Design the bracket that joins a sprung wheel leg to the side of an orchard cart's frame, welded to the flat outer faces of two 40 mm square struts whose centres are 150 mm apart in height. The leg leans by 7°, so with heights taken from the lower strut's centre and distances from the struts' faces, the lower pivot lies at -15.9 and 43.7 mm, the upper at +113.2 and 27.8 mm; each is a sleeve 14 mm thick and 91.4 mm long, held by an M10 screw through it, and carries a link 88.4 mm wide and 20 mm thick that reaches 12 mm past the pivot and swings 25° down and 13.5° up. The upper sleeve also carries the eye of the leg's damper, which is 50 mm thick over its spring seat and brings the spring's thrust. The wheel, 350 mm out from the faces, pushes up with 1.6 kN over a ridge; expect mud and hosing, and 100 brackets a year.

Two cheeks and a back are one folded channel, so I cut it from 4 mm S235 by laser and bend it twice. It is 100 mm wide outside and 92 inside. A sleeve slips in with 0.6 mm to spare, helped by a 1 mm chamfer on the cheeks' inner edges, and its screw then draws the cheeks onto it.

The lean is put into the holes: the two pivots lie at different distances from the back, so the back itself stays upright and flat on both struts. The 10.2 mm holes are drilled in line after bending, because a bend's scatter would set them askew.

The channel is 205 mm high, from 19 mm below the lower pivot to the upper strut's top edge. It therefore covers both struts, and the welds share a pull of 1,600 x 350 / 150 = 3.7 kN. It is 62 mm deep, which leaves 18 mm in front of the lower pivot. The back is open between the struts, where there is nothing to weld to, and the cheeks are cut away between the pivots.

The model, in CadQuery:

```python
"""Side bracket. y points up from the lower strut's top edge, 20 mm above its centre; z is the distance from the struts' faces.
Heights in the constants count from the floor, 355 mm below the lower strut's centre."""

import math
import cadquery as cq

SIDE_LEAN = 7
TYRE_R = 142
BOX_BACK = 110
BOX_Z = 348
PLATE_T = 15
GEAR_PLATE_Z = 490
PIVOT_OFF = 30
PIVOT_Z = 375
PIVOT_RISE = 130
PIVOT_HOLE = 10.2
LINK_L = 140
BRACKET_W, BRACKET_T, BRACKET_LIP, BRACKET_R = 100, 4, 16, 10
CHEEK_LEAD = 1
BRACKET_WINDOW, CHEEK_RIB, CHEEK_EAR = (52, 100), 22, 26  # a bracket's back is open, and its cheeks are cut away between the pivots
SIDE_BRACKET_Z = (320, 525)  # from and to
BOLT_ZS = (BOX_Z + PLATE_T / 2, GEAR_PLATE_Z + PLATE_T / 2)
OUTER_Y = BOX_BACK + PIVOT_OFF
INNER_Y = OUTER_Y + LINK_L
SIDE_FACE = 350


def leaning(z):
    """An inner pivot of a side leg: its height, and how far it stands off the struts' faces."""
    lean = math.radians(SIDE_LEAN)
    return TYRE_R + (z - TYRE_R) * math.cos(lean) - INNER_Y * math.sin(lean), SIDE_FACE - INNER_Y * math.cos(lean) - (z - TYRE_R) * math.sin(lean)


PIVOT_ZS = (PIVOT_Z, PIVOT_Z + PIVOT_RISE)
deep = PIVOT_OFF + 2 * BRACKET_LIP
pivots = [(z - PIVOT_Z, off) for z, off in map(leaning, PIVOT_ZS)]


def bracket_window():
    return (
        cq.Workplane("XY", origin=(0, sum(BOLT_ZS) / 2 - PIVOT_Z, 0))
        .rect(*BRACKET_WINDOW)
        .extrude(BRACKET_T)
        .edges("|Z")
        .fillet(BRACKET_R)
    )


def cheek_notch():
    """What is cut out of the cheeks between their pivots."""
    (lower, _), (upper, _) = pivots
    return (
        cq.Workplane("YZ")
        .center((lower + upper) / 2, CHEEK_RIB + deep / 2)
        .rect(upper - lower - 2 * CHEEK_EAR, deep)
        .extrude(BRACKET_W, both=True)
        .edges("|X")
        .fillet(BRACKET_R)
    )


low, high = (z - PIVOT_Z for z in SIDE_BRACKET_Z)

inside = (
    cq.Workplane("XY", origin=(0, low, BRACKET_T))
    .box(BRACKET_W - 2 * BRACKET_T, high - low, deep, centered=(True, False, False))
    .edges("|Y and <Z")
    .fillet(BRACKET_T)
)

# lead-in for the sleeves
lead = (
    cq.Workplane("XZ", origin=(0, high, 0))
    .pushPoints([(s * (BRACKET_W / 2 - BRACKET_T), deep) for s in (-1, 1)])
    .polygon(4, 2 * CHEEK_LEAD)
    .extrude(high - low)
)

pivot_holes = (
    cq.Workplane("YZ")
    .pushPoints(pivots)
    .circle(PIVOT_HOLE / 2)
    .extrude(BRACKET_W, both=True)
)

result = (
    cq.Workplane("XY", origin=(0, low, 0))
    .box(BRACKET_W, high - low, deep, centered=(True, False, False))
    .edges("|Y and <Z")
    .fillet(2 * BRACKET_T)
    .cut(inside)
    .edges("|X and >Z")
    .fillet(BRACKET_R)
    .cut(bracket_window())
    .cut(cheek_notch())
    .cut(lead)
    .cut(pivot_holes)
)
```
